The vertical axis of a screwdriving head has a belt wheel at the bottom, open from below. Keep fingers out of its nip.

Datum: the lower rear edge of the 8 mm plate that carries the wheel; distances forward and up.
- Wheel: 28 mm across, 9.5 to 27.5 mm forward. Its axis is 14 mm up and drops to 11 mm as the belt is tightened.
- Its lock nut, 11.8 mm across, sits on the plate's rear face on the same axis.
- The tightening screw's head hangs 3 mm below the plate, 4.5 mm forward.
- A slide passes 29 mm forward, moving down past the plate. At the top of its stroke its lower edge is 10 mm up.
- M3 threads in the rear face: 14 mm either side of the middle, 4 mm up.
- Free room below: 30 mm.
- A hand may push with 50 N. The guard comes off for belt service.
- 300 a year.

An angle of 1.5 mm stainless steel closes the wheel from below and, with a cheek on each side, from the sides, but not yet from the front: one leg screwed to the plate's rear face, the other running forward under the wheel.

The forward leg's upper face lies 3.5 mm below the plate. With the belt fully tightened the wheel reaches 3 mm below, so 0.5 mm remains, and the tightening screw's head clears by the same. The leg ends 27.5 mm forward, level with the wheel's front and 1.5 mm short of the passing slide.

A plain angle 68 mm wide is open at its ends: a finger that comes up beside it need reach in only 20 mm to be drawn between the turning wheel and the leg. So the forward leg is 34 mm wide and has a cheek bent up on each side, 31 mm apart inside, from 9 to 27.5 mm forward and up to 22 mm above the plate's edge. The cheeks clear the wheel by 1.5 mm, and by as much the slide's guide blocks, which pass 18.5 mm from the middle. From 9 mm up, the slide's rails leave only 9 mm beside each cheek, less than the 12 mm of the standard test finger, so none climbs over it. Behind the cheeks the leg narrows to 27 mm, so that their bends end free. To come off, the guard drops 22 mm and leaves to the rear under the plate; its underside is then 27 mm down, within the 30 mm that are free.

The front is still open while the slide is up: its lower edge then stands 13.5 mm above the leg, and a finger put in there reaches the wheel and is sheared on the leg as the slide comes down. There is no room for a wall between wheel and slide, so the slide itself must be made 15 mm longer at its lower end. Even at the top of its stroke it then reaches down to the leg's underside.

A 50 N push at the front edge gives about 1.4 N m on a section modulus of 10 mm³, some 140 MPa at the bend. At a cheek's upper edge it gives 1.3 N m on 6.9 mm³, some 190 MPa. Plain DC01 sheet is sure to bear only 140 MPa, so the guard is of stainless steel 304, which bears at least 205 MPa.

The upright leg, 40 mm wide to take the screws, is only 7.4 mm high above the plate's edge, yet the lock nut comes down into it. A round relief of 13 mm in its upper edge clears the nut by 0.6 mm. The guard is laser cut, bent three times, tumbled for the fingers that meet it, and left bare, as stainless steel needs no coat.

The part in build123d (millimetres). The slide isn't part of it, and still has to be lengthened:

```python
"""Idler guard, against fingers in the Z belt's lower nip. The plate's lower rear edge lies at y = 118, z = 0; y runs to the rear, z up"""

import math
from functools import cache
from build123d import *

RIGHT = (1, 0, 0)
REAR = (0, 1, 0)
FRONT = (0, -1, 0)
UP = (0, 0, 1)
DOWN = (0, 0, -1)
CUT = Mode.SUBTRACT
SIDES = (-1, 1)


def both(size, about=0):
    return (about - size, about + size)


def grid(*axes):
    """Every point that the x, y and z values give; each is one number or several."""
    xs, ys, zs = (a if isinstance(a, tuple) else (a,) for a in axes)
    return [(x, y, z) for x in xs for y in ys for z in zs]


CLEAR = {3: 3.4, 4: 4.5, 5: 5.5, 6: 6.6, 8: 9, 10: 11}
THIN = 1.5
CARRIER_Z = 29
TAKE_UP = 3
HEAD_REAR = 118
GUARD_SCREWS = grid(both(14), HEAD_REAR, 4)
NUT_ROOM = 13  # the guard's edge clears the Z idler's nut at full take-up
CHEEK_HALF, CHEEK_TOP, CHEEK_REAR = 17, 22, HEAD_REAR - 9  # between the wheel and the slide's guide blocks
NECK_HALF = 13.5  # within the cheeks' bend lines, so that their bends end free
LEG_HALF, LEG_TOP = 20, 7.4  # the upright leg
Z_SPAN = 186
Z_DRIVE = Plane((0, HEAD_REAR, 200), DOWN, FRONT).location
SLIDE_REAR = HEAD_REAR - CARRIER_Z


def at(point, way):
    return Plane(point, z_dir=way).location


def spot(place, point):
    return tuple(round(v, 4) for v in (place * Pos(point)).position)


def spots(place, points):
    return [spot(place, p) for p in points]


def folded(t, r, *line):
    """Corners of a sheet t thick along its middle line, with the inner bend radius r."""
    runs = [(Vector(b) - Vector(a)).normalized() for a, b in zip(line, line[1:])]
    faces = {1: [], -1: []}
    for point, a, b in zip(line, [runs[0], *runs], [*runs, runs[-1]]):
        out, turn = Vector(UP).cross(a + b) * (t / 2 / (1 + a.dot(b))), a.cross(b).Z
        for side in SIDES:
            faces[side].append((point[0] + side * out.X, point[1] + side * out.Y, 0 if abs(turn) < 1e-6 else r if side * turn > 0 else r + t))
    return faces[-1] + faces[1][::-1]


def sketch(plane, corners):
    """A closed outline through corners (u, v) or (u, v, radius)."""
    with BuildSketch(plane) as outline:
        Polygon(*(c[:2] for c in corners), align=None)
        for r in sorted({c[2] for c in corners if len(c) > 2 and c[2]}):
            fillet([v for v in outline.vertices() if any(c[2:] == (r,) and math.dist(c[:2], (v.X, v.Y)) < 1e-4 for c in corners)], r)
    return outline.sketch


def prism(axis, span, corners, mode=Mode.ADD, place=Location()):
    """An outline extruded over a span of X (corners are y, z), Y (x, z) or Z (x, y)."""
    plane, way = {"X": (Plane.YZ, RIGHT), "Y": (Plane.XZ, REAR), "Z": (Plane.XY, UP)}[axis]
    start = Plane(place * Pos(Vector(way) * span[0]) * plane.location)
    extrude(sketch(start, corners), span[1] - span[0], dir=start.z_dir * plane.z_dir.dot(Vector(way)), mode=mode)


@cache
def spun(*profile):
    with BuildPart() as round_part:
        revolve(sketch(Plane.XZ, list(dict.fromkeys([(0, profile[0][1]), *((d / 2, z) for d, z in profile), (0, profile[-1][1])]))), Axis.Z)
    return round_part.part


def turned(points, way, *profile, mode=Mode.ADD):
    """A profile of (diameter, height) revolved about the way through each point."""
    with Locations(*(at(p, way) for p in points)):
        add(spun(*profile), mode=mode)


def rod(points, way, d, span, mode=Mode.ADD):
    turned(points, way, (d, span[0]), (d, span[1]), mode=mode)


def drill(points, way, d, depth):
    """Holes into a face that looks along the way."""
    rod(points, way, d, (-depth, 0), CUT)


# Stainless steel 304: a push at a cheek's upper edge would bend DC01
x, y, z = CHEEK_HALF - THIN / 2, HEAD_REAR + THIN / 2, -TAKE_UP - 0.5 - THIN / 2
front = SLIDE_REAR + 1.5
with BuildPart() as guard:
    prism("X", both(NECK_HALF), folded(THIN, THIN, (front, z), (y, z), (y, LEG_TOP)))
    prism("Y", (HEAD_REAR, HEAD_REAR + THIN), [(-LEG_HALF, 0), (LEG_HALF, 0), (LEG_HALF, LEG_TOP), (-LEG_HALF, LEG_TOP)])
    prism("Y", (front, CHEEK_REAR), folded(THIN, THIN, (-x, CHEEK_TOP), (-x, z), (x, z), (x, CHEEK_TOP)))
    drill(GUARD_SCREWS, FRONT, CLEAR[3], THIN)
    drill(spots(Z_DRIVE, grid(Z_SPAN + TAKE_UP, 0, 0)), FRONT, NUT_ROOM, THIN)

result = guard.part
```
